- Joins a camera lens's mount to its fixed barrel, and is what the hand holds while fitting the lens. 5,000 a year.
- Datum: the mount's front face. Distances run along the axis.
- Mount: 40.95 mm diameter, reaching back from the datum. Beyond 4.3 mm behind it the camera's collar needs the space.
- Fixed barrel: 45.4 mm outside. Its rear rim is 5.9 mm ahead, with a 43.5 mm register, 1.2 mm deep, whose floor is 7.1 mm ahead.
- Three M1.6 screws run from mount to barrel on a 16.6 mm radius, at 0, 100 and 260°.
- A 30 mm light path must stay open, without glare.
- Torque between barrel and mount: up to 1 N m.

The ring must hold two neighbours square and in line, so it is turned from aluminium 6061-T6 with a seat at each end: a 41 mm bore, 3 mm deep, over the mount, and a 43.45 mm spigot in the barrel's register. A solid 7.1 mm web fills the space between their faces and takes the screw clamping. At 1 N m each screw's share is 1,000 / (3 x 16.6) = 20 N.

The spigot's diameter starts 0.3 mm behind the barrel's rim, so the rim never touches and only the register floor seats. The 1.8 mm screw holes leave 0.7 mm of wall to the 30 mm throat.

The grip is a straight knurl of 151 teeth, hobbed, 45.9 mm over the tips. Its roots lie at 44.55 mm and the bevel beside it falls to 44.2 mm, so the hob runs out freely. The outside is satin and the 30 mm throat is painted matt black against glare; the 41 mm seat stays free of paint, which would use up its 0.05 mm of play.

CAD program (CadQuery, mm):

```python
"""Grip ring.

Heights below run forward from the mount's rear end; the brief's datum is at MOUNT_TOP_Z.
The finished solid has its origin in the ring's rear face, 3 mm behind that datum.
"""

from math import cos, radians, sin
import cadquery as cq

PLAY = 0.05  # off the spigot's diameter
EDGE = 0.3
CLEAR = 1.8
KNURL_MODULE = 0.3
THROAT = 30
MOUNT_TOP_Z = 10.7
MOUNT_D = 41
MOUNT_SCREW_R = 16.6
MOUNT_SCREW_ANGLES = (0, 100, 260)
GRIP_Z, GRIP_KNURL_Z, GRIP_TEETH, GRIP_NECK = 7.7, 14, 151, 43.5
BARREL_Z = 16.6
REGISTER = 1.2


def polar(r, angle):
    return r * cos(radians(angle)), r * sin(radians(angle))


GRIP_D = KNURL_MODULE * (GRIP_TEETH + 2)
GRIP_TOP_Z = BARREL_Z + REGISTER
MOUNT_SCREWS = [polar(MOUNT_SCREW_R, a) for a in MOUNT_SCREW_ANGLES]

grip_r, neck_r = GRIP_D / 2, (GRIP_NECK - PLAY) / 2
mount_r, throat_r = MOUNT_D / 2, THROAT / 2

# Half section, rear to front outside and back down the bore, with its square edges broken
half_section = [
    (grip_r - EDGE, GRIP_Z),
    (grip_r, GRIP_Z + EDGE),
    (grip_r, GRIP_KNURL_Z),
    (44.2 / 2, 14.8),
    (neck_r, BARREL_Z - EDGE),
    (neck_r, GRIP_TOP_Z - EDGE),
    (neck_r - EDGE, GRIP_TOP_Z),
    (throat_r + EDGE, GRIP_TOP_Z),
    (throat_r, GRIP_TOP_Z - EDGE),
    (throat_r, MOUNT_TOP_Z + EDGE),
    (throat_r + EDGE, MOUNT_TOP_Z),
    (mount_r, MOUNT_TOP_Z),
    (mount_r, GRIP_Z + EDGE),
    (mount_r + EDGE, GRIP_Z),
]

# Knurl outline: pointed teeth, cut off by the turned diameter
tip, root = grip_r + 0.1, grip_r - 2.25 * KNURL_MODULE
knurl = (
    cq.Workplane("XY")
    .polyline([polar(r, (k + f) * 360 / GRIP_TEETH)
               for k in range(GRIP_TEETH) for r, f in ((tip, 0), (root, 0.38), (root, 0.62))])
    .close()
    .extrude(GRIP_TOP_Z - GRIP_Z)
)

result = (
    cq.Workplane("XZ", origin=(0, 0, -GRIP_Z))
    .polyline(half_section)
    .close()
    .revolve(360, (0, 0), (0, 1))
    .intersect(knurl)
    .faces(">Z")
    .workplane(origin=(0, 0, 0))
    .pushPoints(MOUNT_SCREWS)
    .hole(CLEAR)
)
```
